Close the back of an instrument tower and carry its connections. Coordinates are x from the base's left edge and z from the deck.

Mounting threads, M4: x 143, z 30/160/290 and x 21, z 30/260. The opening to fill runs from x 12 to 148 and up to z 376.

It carries:
- an 80 mm fan at 82/329, bore 76.4, M4 holes 71.5 square, with a wire finger guard outside on the same screws
- a C14 inlet at 100/72, body 27.1 x 47.1, M3 ears 40 apart across
- a line filter at 105/210, case 48 wide, M4 threads 37 x 128
- an M4 earth point at 125/30

Four board connectors come through at x 50, with z and mouth length 56/40, 112/18, 172/42 and 228/52. The first two have jack screws 47.1 and 25 apart.

Users push plugs in and pull them out by hand, and reach round to do it blind. Everything fixed here must be earthed through the panel. 150 a year.

Every connection lies in one plane, so a flat laser-cut sheet does the whole job without a bend. At 135 x 375 mm it leaves about half a millimetre to the edges of its opening.

I use 2 mm steel, held by five M4 screws along both sides, which stands up to plugs being pushed and pulled. Zinc plating keeps rust off and still conducts, so filter, chassis and earth screw make contact without masking; paint would have to be kept off each of these places.

The inlet's cut-out is 27.5 x 47.5 mm. Each board connector has a 13.5 mm wide opening, 2 mm longer than its mouth, because board and panel are located separately. The jack screws pass through narrow slots in line with the first two openings. Beyond these, the fan's bore and the screw holes, I leave the sheet closed: a spare opening, even a 5 mm slot that runs out past the filter's case, would let a wire or a thin tool in beside mains parts.

People feel for the sockets blind, so outline and openings have their edges broken on both faces before plating.

CAD program (OpenSCAD, mm):

```openscad
// Rear panel.

$fn = 96;

eps = 0.01;

CLEAR_3 = 3.4;
CLEAR_4 = 4.5;

WALL_X = [138, 148];
PANEL_X = [12.5, 147.5];
PANEL_Y = 601;
PANEL_Z = 0.5;
PANEL_H = 375.5;
SHEET_T = 2;
PANEL_R = 2;
PANEL_WALL_HOLES = [for (z = [30, 160, 290]) [(WALL_X[0] + WALL_X[1]) / 2, z]];
PANEL_CHASSIS_HOLES = [for (z = [30, 260]) [21, z]];
FAN_AT = [82, 329];
FAN_PITCH = 71.5;
FAN_BORE = 76.4;
INLET_AT = [100, 72];  // IEC 60320 C14
INLET_EARS = [-20, 20];
INLET_SIZE = [27.5, 47.5];
PANEL_EARTH_AT = [125, 30];
FILTER_AT = [105, 210];
FILTER_HOLES = [for (x = [-18.5, 18.5], z = [-64, 64]) [x, z]];
CHASSIS_X = 32;
BOARD_Z = 20;
BOARD_T = 1.6;
STANDOFF_H = 10;
BOARD_X = CHASSIS_X + STANDOFF_H;
EDGE_AXIS = 6.3;
EDGE_X = BOARD_X + BOARD_T + EDGE_AXIS;
EDGE_SOCKETS = [  // place, mouth, pitch of the D-sub ears (0 for none)
    [36, 40, 47.1],  // Bus socket
    [92, 18, 25],    // Serial socket
    [152, 42, 0],    // Input header
    [208, 52, 0],    // Output header
];
JACK_SCREW = 3.2;

module holes(points, d) {
    for (p = points) translate(p) circle(d = d);
}

module rounded(size, r) {
    offset(r = r) square([size[0] - 2 * r, size[1] - 2 * r], center = true);
}

// Upright slot, length measured over its round ends
module obround(length, width) {
    hull()
        for (s = [-1, 1])
            translate([0, s * (length - width) / 2]) circle(d = width);
}

// Sheet outline, rounded at the top corners only
module blank() {
    hull() {
        translate([PANEL_X[0], PANEL_Z])
            square([PANEL_X[1] - PANEL_X[0], PANEL_H - PANEL_Z - PANEL_R]);
        for (x = [PANEL_X[0] + PANEL_R, PANEL_X[1] - PANEL_R])
            translate([x, PANEL_H - PANEL_R]) circle(r = PANEL_R);
    }
}

module edge_openings() {
    for (s = EDGE_SOCKETS)
        translate([EDGE_X, BOARD_Z + s[0]]) {
            translate([(6 - 7.5) / 2, 0]) rounded([7.5 + 6, s[1] + 2], 1);
            if (s[2] > 0)
                obround(s[2] + JACK_SCREW, JACK_SCREW);  // for the jack screws
        }
}

// Panel seen in (x, z)
module panel() {
    difference() {
        blank();
        translate(FAN_AT) circle(d = FAN_BORE, $fn = 192);
        translate(INLET_AT) rounded(INLET_SIZE, 2);
        edge_openings();
        holes(PANEL_WALL_HOLES, CLEAR_4);
        holes(PANEL_CHASSIS_HOLES, CLEAR_4);
        holes([PANEL_EARTH_AT], CLEAR_4);
        holes([for (i = [-1, 1], j = [-1, 1]) FAN_AT + [i, j] * FAN_PITCH / 2], CLEAR_4);
        holes([for (p = FILTER_HOLES) FILTER_AT + p], CLEAR_4);
        holes([for (d = INLET_EARS) INLET_AT + [d, 0]], CLEAR_3);
    }
}

translate([0, PANEL_Y + SHEET_T, 0])
    rotate([90, 0, 0])
        linear_extrude(height = SHEET_T)
            panel();
```
